The table of a powered slide carries 50 kg, centred 100 mm above it, at up to 18 m/s². Measure from the middle of its top; "back" is along the travel. The load plate has M6 screws at ±50 and ±86 mm and 5 mm pins at 0, in rows 67 mm apart. The slide's body lies 21 mm below, with a slot 43 mm wide. Through it the table stands on a base 37 mm below, fixed along two rows 33.5 mm apart, centred 35 mm back. Between the rows run belt clamps 25 mm wide, up to 24 mm below the top. At 35 mm back their feet spread to 41 mm over 21 mm of travel, with heads up to 21.7 mm below. More such feet stand 22 to 32 mm forward and 92 to 102 mm back. A 50 mm sealing strip passes through, rising 8 mm off the body. Grease must reach the base from outside, 70 mm back in one row and at 0 in the other. The table also carries, on M3 screws, two wear pads under the strip (screws 65 mm back and 7 mm forward), two wiper guides (102 mm back and 44 mm forward) and, on one side, a sensor flag (screws at ±21 mm, 8.5 mm below the top). 500 a year.

The strip has to go through the part and the load round it, so the table is a bridge on two legs, milled from one block of 6061-T6.

The legs are 94 mm long and 7.5 mm thick, 41 mm over both, so they clear the slot by 1 mm each side. The tunnel between them is 26 mm wide for the clamps, and an arch 26 mm long lets the clamps' feet through.

Eight M4 screws and two dowels hold the legs down. The load tips with 50 × 18 N × 137 mm = 123 N m, which puts at most 0.5 kN on the worst screw.

A channel 52 mm wide guides the strip up through one window, over the web and down through another. The top is 216 × 80 mm. The load plate rests on two lands 3 mm proud, so a thin cover can close the channel between them. Drilled ways bring grease down a leg on each side.

The model, in CadQuery:

```python
"""Table. Its origin is the middle of the mounting face. Its legs reach down through the profile's opening, astride the belt's clamps. Back is -X. TABLE_TOP and the heights named _Z count from the underside of the slide's body, 103 mm below the origin."""

from math import radians, tan
import cadquery as cq

PITCH = {3: 0.5, 4: 0.7, 5: 0.8, 6: 1, 10: 1.5}
CLEAR = {3: 3.4, 4: 4.5, 5: 5.5, 6: 6.6}
CBORE = {3: 6, 4: 7.5, 5: 9.5, 6: 11}
POINT = tan(radians(59))
DOWEL_DEPTH = 6.5
DOWEL_PILOT = 3.9
DOWEL_EASY = 4.03
DOWEL_SLOT = 5
RAIL_Z = 27
BLOCK_H = 28
PORT_X = 28
TABLE_L = 216
TABLE_W = 80
TABLE_R = 3
TABLE_Z = 87
TABLE_TOP = 103
LAND_L, LAND_Y, LAND_R = 200, 27.5, 5
MOUNT_XS, MOUNT_Y, MOUNT_TAP, MOUNT_PIN_D, MOUNT_PIN_DEEP = (-86, -50, 50, 86), 33.5, 9, 5, 5
LID_Z = 100
TAB_XS, TAB_W, TAB_TO, TAB_R, TAB_SCREW_Y, TAB_TAP = (-31, -10, 31), 9.5, 36.5, 3.5, 31.5, 6.5
NECK_X, NECK_L, NECK_W, TUNNEL_W = -29, 94, 41, 26
LEG_Y = (NECK_W + TUNNEL_W) / 4
WING_Y, WING_W, WING_Z, WEB_Z, NOSE_Z = 1, 78, 82.8, 88, 89
CHANNEL_W, CHANNEL_R, WINDOW_L, END_WALL = 52, 3.5, 162, 4
SADDLE_X = -35
SADDLE_T = 11
SADDLE_Z = RAIL_Z + BLOCK_H
NECK_Z = SADDLE_Z + SADDLE_T
NECK_SCREWS = [(SADDLE_X + s * x, s * LEG_Y) for x in (-28, -17, 17, 36) for s in (-1, 1)]
NECK_DOWELS, NECK_SEAT_Z = [(SADDLE_X + s * 27, s * LEG_Y) for s in (-1, 1)], 84
BLOCK_XS = [SADDLE_X + s * (PORT_X - SADDLE_X) for s in (-1, 1)]  # middles of the two guide blocks that carry the base; the front one's grease port lies at the near nipple's x
NIPPLE_Z, NIPPLE_TAP = 92, 7
FAR_NIPPLE_Z, FAR_GALLERY_Z = 87, 85.8
GREASE_WAYS = [(BLOCK_XS[0] + PORT_X, 1), (BLOCK_XS[1] - PORT_X, -1)]  # x, and the side that feeds it
GREASE_D = 3
GALLERY_D = 2.5
GALLERY_Z = 85.25
GALLERY_END_Y = 17.5
PLUG_TAP = 4
ARCH_L, BRIDGE_Z = 26, 79.7  # room for the clamps in the table's legs and between them
TOUCH_X = 73
PAD_FROM = 31
PAD_L = 18
PAD_W = 22.5
PAD_Z = 84.5
PAD_PLAY = 0.5
PAD_SCREW_X = 36
PAD_SCREW_Y = 5.5
GUIDE_L = 10
GUIDE_SCREW_Y = 32
GUIDE_TAP = 6
WING_L = 2 * TOUCH_X - GUIDE_L - 1  # the wings skirt the lifted strip from one guide to the other
FLAG_L = 52
FLAG_ARM = 10
FLAG_TAP = 6
FLAG_SCREW_Z = 94.5
FLAG_SCREW_X = (FLAG_L - FLAG_ARM) / 2
UP = (0, 0, 1)
DOWN = (0, 0, -1)
RIGHT = (1, 0, 0)
FAR = (0, 1, 0)
NEAR = (0, -1, 0)
BOTH = (-1, 1)


def turned(way, points, profile):
    """Round cutters with the given half profile, at places on a face that looks along way."""
    cutter = cq.Workplane("XZ").polyline(profile).close().revolve(360, (0, 0, 0), (0, 1, 0)).val()
    return cq.Workplane("XY").newObject([cutter.moved(cq.Location(cq.Plane(p, RIGHT, way))) for p in points])


def bore(way, points, d, depth):
    return turned(way, points, [(0, 0), (d / 2, 0), (d / 2, -depth), (0, -depth)])


def drill(way, points, d, depth):
    return turned(way, points, [(0, 0), (d / 2, 0), (d / 2, -depth), (0, -depth - d / 2 / POINT)])


def stepped(way, points, d, depth, pilot, pilot_depth):
    """A drilled pilot hole, bored wider at its mouth."""
    r = pilot / 2
    return turned(way, points, [(0, 0), (d / 2, 0), (d / 2, -depth), (r, -depth),
                                (r, -pilot_depth), (0, -pilot_depth - r / POINT)])


def tap_drill_depth(m, depth):
    return depth + 2.5 * PITCH[m]


def tap(way, points, m, depth):
    return stepped(way, points, m, depth, m - PITCH[m], tap_drill_depth(m, depth))


def at(z, points):
    return [(x, y, z - TABLE_TOP) for x, y in points]


def level(z):
    return cq.Workplane("XY", origin=(0, 0, z - TABLE_TOP))


def rounded(z, top, points, length, width, r):
    """Blocks with rounded corners, from height z to top."""
    return level(z).pushPoints(points).rect(length, width).extrude(top - z).edges("|Z").fillet(r)


def block(x, y, z, top, length, width):
    return level(z).center(x, y).box(length, width, top - z, centered=(True, True, False))


def lands():
    """The table's two mounting faces, notched for the cover's tabs."""
    return (
        rounded(LID_Z, TABLE_TOP, [(0, s * TABLE_W / 2) for s in BOTH], LAND_L, TABLE_W - 2 * LAND_Y, LAND_R)
        .cut(rounded(LID_Z, TABLE_TOP, [(x, 0) for x in TAB_XS], TAB_W, 2 * TAB_TO, TAB_R))
        .intersect(block(0, 0, LID_Z, TABLE_TOP, TABLE_L, TABLE_W))
    )


TAB_SCREWS = [(x, s * TAB_SCREW_Y) for x in TAB_XS for s in BOTH]
PAD_SCREWS = [(NECK_X + s * PAD_SCREW_X, t * PAD_SCREW_Y) for s in BOTH for t in BOTH]
GUIDE_SCREWS = [(NECK_X + s * TOUCH_X, t * GUIDE_SCREW_Y) for s in BOTH for t in BOTH]
WAY_FROM, WAY_TO = -TABLE_L / 2 - CHANNEL_R, NECK_X + WINDOW_L / 2
TABLE_POCKETS = [(WEB_Z, WAY_FROM, WAY_TO), (WING_Z, WAY_FROM, NECK_X - NECK_L / 2), (WING_Z, NECK_X + NECK_L / 2, WAY_TO),
                 (NOSE_Z, WAY_TO + END_WALL, TABLE_L / 2 - END_WALL)]  # floor, from, to
PAD_SEAT_L = PAD_L + 2 * CHANNEL_R
PAD_SEATS = [(NECK_X + s * (PAD_FROM + PAD_L / 2), 0) for s in BOTH]

table = (
    rounded(TABLE_Z, LID_Z, [(0, 0)], TABLE_L, TABLE_W, TABLE_R)
    .union(lands())
    .union(block(NECK_X, WING_Y, WING_Z, TABLE_Z, WING_L, WING_W))
    .union(block(NECK_X, 0, NECK_Z, TABLE_Z, NECK_L, NECK_W))
    .cut(block(NECK_X, 0, NECK_Z, BRIDGE_Z, NECK_L, TUNNEL_W))
    .cut(block(SADDLE_X, 0, NECK_Z, WING_Z, ARCH_L, NECK_W))
)

# The strip's way: up through one window, over the web, and down through the other
for z, start, end in TABLE_POCKETS:
    table = table.cut(rounded(z, LID_Z, [((start + end) / 2, 0)], end - start, CHANNEL_W, CHANNEL_R))
table = table.cut(rounded(PAD_Z, WEB_Z, PAD_SEATS, PAD_SEAT_L, PAD_W + PAD_PLAY, CHANNEL_R))

table = (
    table
    .cut(bore(UP, at(TABLE_TOP, PAD_SCREWS), 3, TABLE_TOP - BRIDGE_Z))
    .cut(tap(UP, [(x, s * MOUNT_Y, 0) for x in MOUNT_XS for s in BOTH], 6, MOUNT_TAP))
    .cut(bore(UP, [(0, s * MOUNT_Y, 0) for s in BOTH], MOUNT_PIN_D, MOUNT_PIN_DEEP))
    .cut(bore(UP, at(TABLE_TOP, NECK_SCREWS), CLEAR[4], TABLE_TOP - NECK_Z))
    .cut(bore(UP, at(TABLE_TOP, NECK_SCREWS), CBORE[4], TABLE_TOP - NECK_SEAT_Z))
    .cut(tap(UP, at(LID_Z, TAB_SCREWS), 3, TAB_TAP))
    .cut(tap(DOWN, at(TABLE_Z, GUIDE_SCREWS), 3, GUIDE_TAP))
)

# A round seat for one dowel, and a slot for the other, along the axis on which they lie farthest apart
table = (
    table
    .cut(stepped(DOWN, at(NECK_Z, NECK_DOWELS[:1]), DOWEL_EASY, DOWEL_DEPTH, DOWEL_PILOT, DOWEL_DEPTH + 1))
    .cut(level(NECK_Z).pushPoints(NECK_DOWELS[1:]).slot2D(DOWEL_SLOT, DOWEL_EASY).extrude(DOWEL_DEPTH))
    .cut(tap(NEAR, [(s * FLAG_SCREW_X, -TABLE_W / 2, FLAG_SCREW_Z - TABLE_TOP) for s in BOTH], 3, FLAG_TAP))
)

# Grease ways from the nipples, under the strip and down the legs; the near one has two plugs
(far_x, _), (near_x, _) = GREASE_WAYS
far_nipple = [(far_x, TABLE_W / 2, FAR_NIPPLE_Z - TABLE_TOP)]
table = (
    table
    .cut(tap(NEAR, [(near_x, -TABLE_W / 2, NIPPLE_Z - TABLE_TOP)], 6, NIPPLE_TAP))
    .cut(stepped(UP, [(near_x, -MOUNT_Y, 0)], 3, TABLE_TOP - NIPPLE_Z, GALLERY_D, TABLE_TOP - GALLERY_Z))
    .cut(stepped(NEAR, [(near_x, WING_Y - WING_W / 2, GALLERY_Z - TABLE_TOP)],
                 3, PLUG_TAP, GALLERY_D, WING_W / 2 - WING_Y - GALLERY_END_Y))
    .cut(bore(FAR, far_nipple, 6 - PITCH[6], tap_drill_depth(6, NIPPLE_TAP)))
    .cut(bore(FAR, far_nipple, 6, NIPPLE_TAP))
    .cut(drill(FAR, [(far_x, TABLE_W / 2, FAR_GALLERY_Z - TABLE_TOP)], GALLERY_D, TABLE_W / 2 - GALLERY_END_Y))
    .cut(drill(DOWN, at(NECK_Z, [(x, s * LEG_Y) for x, s in GREASE_WAYS]), GREASE_D, GALLERY_Z - NECK_Z))
)

result = table
```
